Backbone of a print head that rides a vertical guide at 600 mm/s. Positions in mm: (back from the guide's centreline, up from the head's middle); minus is toward the wall.

- Guide blocks: M4, 26 x 26, centred (0, ±35)
- Belt anchor: bears on an edge at 69, M3 at heights 80.5 and 159.5; belt 81 back, 320 N
- Cross-slide rail: seven M3, 20 apart, centred (-22.5, 0); 6 mm stop pin (-75, 30)
- Board: M3, 144 x 44, centred (50, 44)
- Heat sink, 7 W: M3 (-19.5, 36), (29.5, 36)
- Motor bracket: M4 (68, -62), (68, -38)
- Chain anchor: M4 (104, -70), (123, -70)
- M8x1 switches: (30, 92), (30, 122)
- Upper buffer lands at (15, 138)
- Cover: inside height 148, from -134 to 131; M3 into top edge at -110 and 105, bottom edge at -110 and 80
- 200 a year

Nearly everything in the head fixes to one plane, so this is a flat plate of 6061-T6, laser-cut and then drilled, tapped and reamed in a jig. It needs no folds.

It is 6 mm thick. The cover and the belt anchor screw into its edges, and an M3 thread there leaves 1.5 mm of metal on each side. The same thickness spreads the 7 W from the heat sink.

The main area, 264.5 x 148 mm, fills the cover. A neck 83 mm wide rises from it to the belt anchor. Its rear part reaches 164 mm, above the anchor's upper screw. Its front part stops at 138 mm, where the buffer lands.

The belt pulls 81 mm behind the guide. At 320 N the two blocks, 70 mm apart, take 320 x 81 / 70 = 370 N each.

Board, slide and bracket screw into threads in the plate, so no nuts are needed on the guide's side.

The model, in build123d:

```python
"""Head plate. y = -190 is the guide's centreline, z = 0 the head's middle, and x = 43 the face that lies on the guide blocks."""

from collections import namedtuple
from build123d import *

X, Y, Z = Vector(1, 0, 0), Vector(0, 1, 0), Vector(0, 0, 1)
CUT = Mode.SUBTRACT
PITCH = {3: 0.5, 4: 0.7, 5: 0.8, 8: 1, 20: 1.5}
CLEARANCE = {3: 3.4, 4: 4.5, 5: 5.5}
SLOT_EDGE = 10  # from the mast's front and rear faces to its slots; the guide lies on the front slot
PROFILE_T = 30
MAST_D = 50
MAST_REAR = -150
MAST_FRONT, MAST_SIDE = MAST_REAR - MAST_D, PROFILE_T / 2
FRONT_SLOT, REAR_SLOT = MAST_FRONT + SLOT_EDGE, MAST_REAR - SLOT_EDGE
Guide = namedtuple("Guide", "w h length pitch screw sink block_w block_l block_under block_h holes")
GUIDE_15 = Guide(15, 15, 2340, 60, 4, 5.3, 34, 61.4, 4.3, 28, (26, 26))  # HGR15 with HGH15CA blocks
GUIDE_9 = Guide(9, 6.5, 135, 20, 3, 3.5, 20, 28.9, 2, 10, (10, 15))  # MGN9 with MGN9C blocks
CHAIN_Y = -76.5
ANCHOR_T = 8
LEAD_Y = (CHAIN_Y + 9.5, CHAIN_Y - 9.5)
Board = namedtuple("Board", "w h middle plugs")
HEAD_BOARD = Board(154, 54, (-140, 44), {
    "jets": (-68, 0), "upper eye": (-56, 21), "lower eye": (-56, -21), "top": (-30, 21), "bottom": (-16, 21),
    "home": (8, -21), "motor": (24, -21), "signal": (41, -21), "power": (58, -21), "fibre": (60, -7)})
HEAD_H = 150
HEAD_FRONT = -325
HEAD_REAR = -58
COVER_T = 1
HEAD_LEFT, HEAD_PLATE_T = MAST_SIDE + GUIDE_15.block_h, 6
HEAD_FLOOR = HEAD_LEFT + HEAD_PLATE_T
HEAD_IN = HEAD_H / 2 - COVER_T
NECK_Y, NECK_TOP, NECK_STEP = (-204, -121), 164, (-148, 138)  # the plate's neck carries the belt anchor, and its step meets the upper stop
SCAN_BLOCK_Z = (-35, 35)
SCAN_SWITCH_Z = (92, 122)
GRIP_Z = 120
GRIP_PITCH = 79
COVER_SCREW_Y = {1: (-300, -85), -1: (-300, -110)}  # above and below
HEAT_PAD = (-185, 36)
HEAT_BLOCK_PITCH = 49
GAP_GUIDE_Y = -212.5
STOP_PIN = (-265, 30)
STOP_PIN_D = 6
LEAD_Z = -50
STEPPER_MOUNT_SCREWS = [(-122, LEAD_Z + z) for z in (-12, 12)]
Bore = namedtuple("Bore", "at way d depth kind", defaults=["drill"])  # kinds: drill, flat, ream, tap, blind tap


def clear(at, way, m, depth):
    return Bore(at, way, CLEARANCE[m], depth)


def spot(at, way=Z, across=None):
    """A place whose z points along way, and whose x points along across."""
    return Plane(origin=at, x_dir=across or (Y if abs(way.X) > 0.9 else X), z_dir=way).location


def rod(at, way, d, length, mode=Mode.ADD):
    with Locations(spot(at, way)):
        Cylinder(d / 2, length, align=(Align.CENTER, Align.CENTER, Align.MIN), mode=mode)


def about(middle, width):
    return middle - width / 2, middle + width / 2


def drill(bores):
    for b in bores:
        rod(b.at, b.way, b.d, b.depth, CUT)
        if b.kind == "blind tap":
            rod(b.at, b.way, b.d - PITCH[b.d], b.depth + 3 * PITCH[b.d], CUT)


def outline(plane, corners, radius=0):
    with BuildSketch(plane) as sketch:
        Polygon(*corners, align=None)
        if radius:
            fillet(sketch.vertices(), radius)
    return sketch.sketch


def prism(plane, corners, length, radius=0, mode=Mode.ADD):
    extrude(outline(plane, corners, radius), length, dir=plane.z_dir, mode=mode)


def oblong(us, vs):
    return [(us[0], vs[0]), (us[1], vs[0]), (us[1], vs[1]), (us[0], vs[1])]


def guide_holes(guide):
    count = int((guide.length - 10) // guide.pitch) + 1
    return [(k - (count - 1) / 2) * guide.pitch for k in range(count)]


def block_holes(guide, middle=(0, 0)):
    return oblong(about(middle[0], guide.holes[0]), about(middle[1], guide.holes[1]))


def board_holes(board, middle=(0, 0)):
    return oblong(about(middle[0], board.w - 10), about(middle[1], board.h - 10))


PLATE_MIDDLE = HEAD_LEFT + HEAD_PLATE_T / 2
SCAN_BLOCK_SCREWS = [hole for z in SCAN_BLOCK_Z for hole in block_holes(GUIDE_15, (FRONT_SLOT, z))]


def head_plate_bores():
    t, inside = HEAD_PLATE_T, lambda y, z: (HEAD_FLOOR, y, z)
    return [
        *[clear(inside(y, z), -X, 4, t) for y, z in SCAN_BLOCK_SCREWS],
        *[clear(inside(y, ANCHOR_T / 2 - HEAD_IN), -X, 4, t) for y in LEAD_Y],
        *[Bore(inside(y, HEAT_PAD[1]), -X, 3, t, "tap") for y in about(HEAT_PAD[0], HEAT_BLOCK_PITCH)],
        *[Bore(inside(GAP_GUIDE_Y + y, 0), -X, 3, t, "tap") for y in guide_holes(GUIDE_9)],
        *[Bore(inside(y, z), -X, 3, t, "tap") for y, z in board_holes(HEAD_BOARD, HEAD_BOARD.middle)],
        *[Bore(inside(y, z), -X, 4, t, "tap") for y, z in STEPPER_MOUNT_SCREWS],
        *[Bore(inside(REAR_SLOT, z), -X, 8, t, "tap") for z in SCAN_SWITCH_Z],
        Bore(inside(*STOP_PIN), -X, STOP_PIN_D - 0.02, t, "ream"),
        *[Bore((PLATE_MIDDLE, y, side * HEAD_IN), -Z * side, 3, 7, "blind tap") for side, ys in COVER_SCREW_Y.items() for y in ys],
        *[Bore((PLATE_MIDDLE, NECK_Y[1], z), -Y, 3, 12, "blind tap") for z in about(GRIP_Z, GRIP_PITCH)]]


front, rear = HEAD_FRONT + 1, HEAD_REAR - COVER_T - 0.5
corners = [(front, -HEAD_IN), (rear, -HEAD_IN), (rear, HEAD_IN), (NECK_Y[1], HEAD_IN), (NECK_Y[1], NECK_TOP),
           (NECK_STEP[0], NECK_TOP), NECK_STEP, (NECK_Y[0], NECK_STEP[1]), (NECK_Y[0], HEAD_IN), (front, HEAD_IN)]
with BuildPart() as plate:
    prism(Plane.YZ.offset(HEAD_LEFT), corners, HEAD_PLATE_T, 2)
    drill(head_plate_bores())

result = plate.part
```
